Work rests on this table while it is fed against an upright sanding belt, 152 mm wide. Measure from the table's top edge next to the belt: x away from the belt, y along the edge from its middle.

- Top surface at least 240 mm along the belt's width and 180 mm deep.
- The abrasive is 1.5 mm from the edge. The table tilts 45 degrees down about that top edge and must not touch the belt at any angle.
- Two side plates carry it on seats 25 mm below the top, with M6 screws from below at x = 48 and 135, y = ±88.
- A mitre gauge with a 19.05 x 9.5 mm bar slides parallel to the edge.
- Load: 100 N anywhere. Wood slides on it all day, and users lift it off to change belts.
- Quantity: 1,500 a year.

Because users lift it off, it should be light; because wood slides on it, it should be flat and free of rust. Cast aluminium A356 gives both. It is gravity die cast, then milled on top, on its seats and in the slot.

The table measures 268 x 215 mm. The top is 6 mm thick with ribs below, and the full depth is 25 mm to meet the plates' seats. Four bosses take M6 threads 13 mm deep, which leaves 12 mm above them.

The slot is 19.2 mm wide, for 0.15 mm of play, and 9.5 mm deep. That is deeper than the top is thick, so a beam runs under it and leaves 5.5 mm of metal.

Under the edge next to the belt I keep a 1 mm land and bevel the rest away at 42 degrees. At full tilt the land swings 0.7 mm toward the belt, and 0.8 mm stays free.

The model, in CadQuery:

```python
"""Belt table."""

from math import radians, tan
import cadquery as cq

DIE_STOCK = 1
TABLE_T = 25
MITRE_X, MITRE_W, MITRE_D = -112, 19.2, 9.5  # 3/4 x 3/8 in mitre gauge bar
GROOVES, GROOVE_D = [MITRE_X + s * d for s in (-1, 1) for d in (30, 57, 84)], 0.8
ARM_SCREW_IN = 13
BELT_TABLE = dict(length=268, width=215, half_span=101, edge=0, nose=(1, 42), screws=(-48, -135))


def holes(body, points, d, length):
    """Cuts holes that reach length / 2 to each side of their points."""
    return body.cut(cq.Workplane("XY").pushPoints(points).circle(d / 2).extrude(length / 2, both=True))


def rounded_rect(width, height, radius):
    return cq.Sketch().rect(width, height).vertices().fillet(radius)


def table_screws(table):
    return [(u - table["edge"], s * (table["half_span"] - ARM_SCREW_IN)) for u in table["screws"] for s in (-1, 1)]


def table_casting(table):
    """The top is z = 0, the edge toward the abrasive is x = 0; ribbed below. Here x runs toward the belt, so the brief's x = 48 is -48"""
    length, width, rib_y = table["length"], table["width"], table["half_span"] - ARM_SCREW_IN
    top, rim, low, (land, bevel) = 6, 6, -TABLE_T - DIE_STOCK, table["nose"]
    nose = (-low - land) / tan(radians(bevel)) + 5
    bays = round(rib_y / 55)
    ribs = [rim / 2 - length / 2, *(rib_y * (2 * k / bays - 1) for k in range(bays + 1)), length / 2 - rim / 2]

    casting = (
        cq.Workplane("XY", origin=(-width / 2, 0, DIE_STOCK))
        .placeSketch(rounded_rect(width, length, 3))
        .extrude(low - DIE_STOCK, taper=2)
    )

    pocket_w = width - rim - nose
    for a, b in zip(ribs, ribs[1:]):
        pocket = (
            cq.Workplane("XY", origin=(rim - width + pocket_w / 2, (a + b) / 2, low))
            .placeSketch(rounded_rect(pocket_w, b - a - 5, 5))
            .extrude(-low - top, taper=3)
        )
        casting = casting.cut(pocket)

    # the beam under the mitre slot
    beam_top, beam_h = 36 / 2, 12
    beam_foot = beam_top - beam_h / tan(radians(75))
    beam = (
        cq.Workplane("XZ", origin=(MITRE_X, 0, -3))
        .polyline([(-beam_top, 0), (-beam_foot, -beam_h), (beam_foot, -beam_h), (beam_top, 0)])
        .close()
        .extrude(length / 2 - 3, both=True)
    )
    casting = casting.union(beam)
    casting = casting.edges(
        cq.selectors.BoxSelector((-width, -length, -top - 0.1), (width, length, -top + 0.1))
    ).fillet(2)

    for x, y in table_screws(table):
        boss = cq.Solid.makeCone(6.5, 8, -low - 2, cq.Vector(x, y, low))
        casting = casting.union(cq.Workplane(obj=boss))

    # clears the abrasive at full tilt
    depth = 2 * TABLE_T
    clearance = (
        cq.Workplane("XZ", origin=(0, 0, -land))
        .polyline([(0, 0), (-depth / tan(radians(bevel)), -depth), (0, -depth)])
        .close()
        .extrude(length, both=True)
    )
    return casting.cut(clearance)


table = BELT_TABLE

part = table_casting(table).intersect(
    cq.Workplane("XY", origin=(0, 0, -TABLE_T))
    .box(3 * table["width"], 2 * table["length"], TABLE_T, centered=(True, True, False))
)
part = part.cut(
    cq.Workplane("XZ")
    .center(MITRE_X, 0)
    .rect(MITRE_W, 2 * MITRE_D)
    .extrude(table["length"], both=True)
)
part = part.cut(
    cq.Workplane("XZ")
    .pushPoints([(x, 0) for x in GROOVES])
    .polygon(4, 2 * GROOVE_D)
    .extrude(table["length"], both=True)
)
part = holes(part, [(x, y, -TABLE_T) for x, y in table_screws(table)], 6, 2 * 13)

result = part
```
